Design the small free wheel on which a snake robot glides. It must roll easily and grip sideways.

- Axle: 4 mm diameter, anodised aluminium, fixed height, with its centre 10 mm above the floor.
- Tyre: a silicone O-ring, 15 mm inside diameter, 2 mm cord, which must stay on in sideways slides.
- Along the axle there are 5.9 mm between a sheet-metal wall on one side and a retaining clip, 7 mm in diameter, on the other. The rim must not rub on the wall.
- Load: 200 N in a drop, a few newtons when rolling.
- Speed: about 4 rev/s, without grease, in dry rooms.
- Quantity: 160 a year.

Acetal runs dry on the anodised axle, so the wheel is its own bearing. At 160 a year it is turned from bar; groove and bore are cut in one chucking, so they run true to each other.

The floor is 10 mm below the axle, and the cord is 2 mm, so the tyre's seat is 16 mm in diameter. That stretches the 15 mm O-ring by 7%. The seat is a half-round groove in an 18 mm rim, deep enough to hold half the cord against side forces.

The rim is 5 mm wide. A hub 7 mm in diameter stands 0.5 mm out on the wall side, so only the hub can touch the wall. Total length 5.5 mm leaves 0.4 mm of end play.

The bore is 4.1 mm. In a drop its pressure is 200 / (4 × 5.5) = 9 MPa, which acetal bears for a moment.

The part in OpenSCAD (millimetres):

```openscad
// Wheel.

$fn = 96;

TYRE_BORE = 16;
TYRE_CORD = 2;
WHEEL_D = 18;
WHEEL_WIDTH = 5;
WHEEL_BORE = 4.1;
WHEEL_CHAMFER = 0.3;
HUB_D = 7;
HUB_HEIGHT = 0.5;

module wheel_profile() {
    difference() {
        polygon([
            [WHEEL_BORE / 2, 0],
            [WHEEL_D / 2 - WHEEL_CHAMFER, 0],
            [WHEEL_D / 2, WHEEL_CHAMFER],
            [WHEEL_D / 2, WHEEL_WIDTH - WHEEL_CHAMFER],
            [WHEEL_D / 2 - WHEEL_CHAMFER, WHEEL_WIDTH],
            [HUB_D / 2, WHEEL_WIDTH],
            [HUB_D / 2, WHEEL_WIDTH + HUB_HEIGHT],
            [WHEEL_BORE / 2, WHEEL_WIDTH + HUB_HEIGHT]
        ]);
        translate([(TYRE_BORE + TYRE_CORD) / 2, WHEEL_WIDTH / 2])  // seat of the tyre
            circle(d = TYRE_CORD);
    }
}

module wheel() {
    rotate_extrude()
        wheel_profile();
}

wheel();
```
